This part ties a robot's left shoulder servo to the shelf below it. Six a year are needed.

Datum: shoulder axis; x up, y forward, z outward from the servo's outer flange.
- Servo: M2.5 threads at (±15, 4), (±15, −13) and (±15, −30). Its cover and turning horn stand proud within x = ±12, y = −33 to 12.
- Shelf: an upright lip with its outer face at z = −10.3 and M2.5 threads at x = −74.3, y = 12 and −37.
- Two plugs are pulled outward by hand between the lip's threads, y = −32 to 5, x = −70 to −57. Fingers need room round and above them.
- Torque about the shoulder axis: 2.8 N m, to be borne by this part alone.

The two mounting faces are parallel but 10.3 mm apart, so this is a sheet with a step: 2 mm 5052-H32, laser cut, with two opposite 45° bends.

The upper face is 57 mm deep, with a window round the servo's cover and four screw holes. Three 10 mm holes lie below the window.

The plugs rule out a full sheet further down. Two legs, each 8 mm wide, go down to the shelf's threads and leave a 41 mm opening. It is cut 6 mm up into the slope, which gives about 16 mm above the plugs.

The legs' screws are 49 mm apart, so 2.8 N m puts 57 N in each leg. Even if the whole 10.3 mm step bent one leg, its 8 × 2 mm section would see 110 MPa, against a yield of about 190. The feet's 3.1 mm holes take up the error of the bends.

The part in CadQuery (millimetres):

```python
"""Left torso side. From the shoulder servo's outer flange (x up, y forward), stepping in and down to the shelf on two legs."""

import math
import cadquery as cq

SHEET = 2
BEND_R = {SHEET: SHEET}  # inside radius by thickness
CLEAR = {2: 2.2, 2.5: 2.7, 3: 3.2}
LOOSE = 3.1  # for M2.5 screws whose holes meet across bends
SMALL = dict(
    half=17.8, head=11.8, cover=12, cover_end=33,
    flange=14.8, fork=20.5, row=15, rows=(4, -13, -30))
COVER_GAP = 0.3
AXES_Y = 6  # waist, shoulders and neck stand behind the hips
SHOULDER_Z = 192.5
SHOULDER_HORN_X = 76
SHELF_W = 120
LIP_SCREW_Z = 118.2
SIDE_Y, SIDE_LEG, SIDE_JOG_Z = (-10, 47), 8, 158.5
WINDOW_RISE = 6


def jog(offset, angle, t):
    """The flat between two opposite bends that set a wall over by offset, and how far the whole step runs."""
    a = math.radians(angle)
    flat = (offset - 3 * t * (1 - math.cos(a))) / math.sin(a)
    return flat, 3 * t * math.sin(a) + flat * math.cos(a)


def flange_points(servo, rows=(0, 1, 2), sides=(-1, 1)):
    """The servo's M2.5 flange nuts: those of some rows along its sides."""
    return [(s * servo["row"], servo["rows"][k]) for k in rows for s in sides]


def cover_window(servo, t):
    """Clears the servo's raised cover and its horn."""
    half, head, tail = servo["cover"] + COVER_GAP, servo["head"] + 0.5, -servo["cover_end"] - COVER_GAP
    window = cq.Sketch().rect(2 * half, head - tail).vertices().fillet(3)
    return cq.Workplane("XY", origin=(0, (head + tail) / 2, 0)).placeSketch(window).extrude(t)


SHOULDER_SCREWS = flange_points(SMALL, rows=(0, 2))

t, (front, rear) = SHEET, (AXES_Y - y for y in SIDE_Y)
depth, middle, low = front - rear, (front + rear) / 2, SIDE_JOG_Z - SHOULDER_Z
offset = SHOULDER_HORN_X - SMALL["fork"] + SMALL["flange"] - SHELF_W / 2
flat, run = jog(offset, 45, t)
top, knee, foot = SMALL["half"] + 0.4, low - run, LIP_SCREW_Z - 4.5 - SHOULDER_Z

# The folded sheet, seen from the side
r, s = BEND_R[t], math.sin(math.radians(45))
upper_z, lower_z = -r, -offset + t + r  # the bends' axes
side = (
    cq.Workplane("XZ", origin=(0, front, 0))
    .moveTo(top, 0)
    .lineTo(low, 0)
    .tangentArcPoint((low - r * s, upper_z + r * s), relative=False)
    .lineTo(knee + (r + t) * s, lower_z - (r + t) * s)
    .tangentArcPoint((knee, -offset), relative=False)
    .lineTo(foot, -offset)
    .lineTo(foot, -offset + t)
    .lineTo(knee, -offset + t)
    .tangentArcPoint((knee + r * s, lower_z - r * s), relative=False)
    .lineTo(low - (r + t) * s, upper_z + (r + t) * s)
    .tangentArcPoint((low, t), relative=False)
    .lineTo(top, t)
    .close()
    .extrude(depth)
    .edges("|Z").edges(">X").fillet(9)
)

# The window between the legs, square to the slope and open at the feet
slope = cq.Plane(origin=(low - r * s, middle, upper_z + r * s), xDir=(0, 1, 0), normal=(-1, 0, 1))
reach = 60
window = cq.Sketch().rect(depth - 2 * SIDE_LEG, reach).vertices().fillet(5)
side = side.cut(
    cq.Workplane(slope)
    .center(0, flat - WINDOW_RISE + reach / 2)
    .placeSketch(window)
    .extrude(40, both=True)
)
side = side.edges("|Z").edges("<X").fillet(2)

# Servo cover, flange screws and lightening holes
side = (
    side.cut(cover_window(SMALL, t))
    .cut(cq.Workplane("XY").pushPoints(SHOULDER_SCREWS).circle(CLEAR[2.5] / 2).extrude(t))
    .cut(
        cq.Workplane("XY")
        .pushPoints([(low + 10, middle + k * 17) for k in (-1, 0, 1)])
        .circle(10 / 2)
        .extrude(t)
    )
)

# Shelf screws in the feet
result = side.cut(
    cq.Workplane("XY", origin=(0, 0, -offset))
    .pushPoints([(LIP_SCREW_Z - SHOULDER_Z, middle + k * (depth - SIDE_LEG) / 2) for k in (1, -1)])
    .circle(LOOSE / 2)
    .extrude(t)
)
```
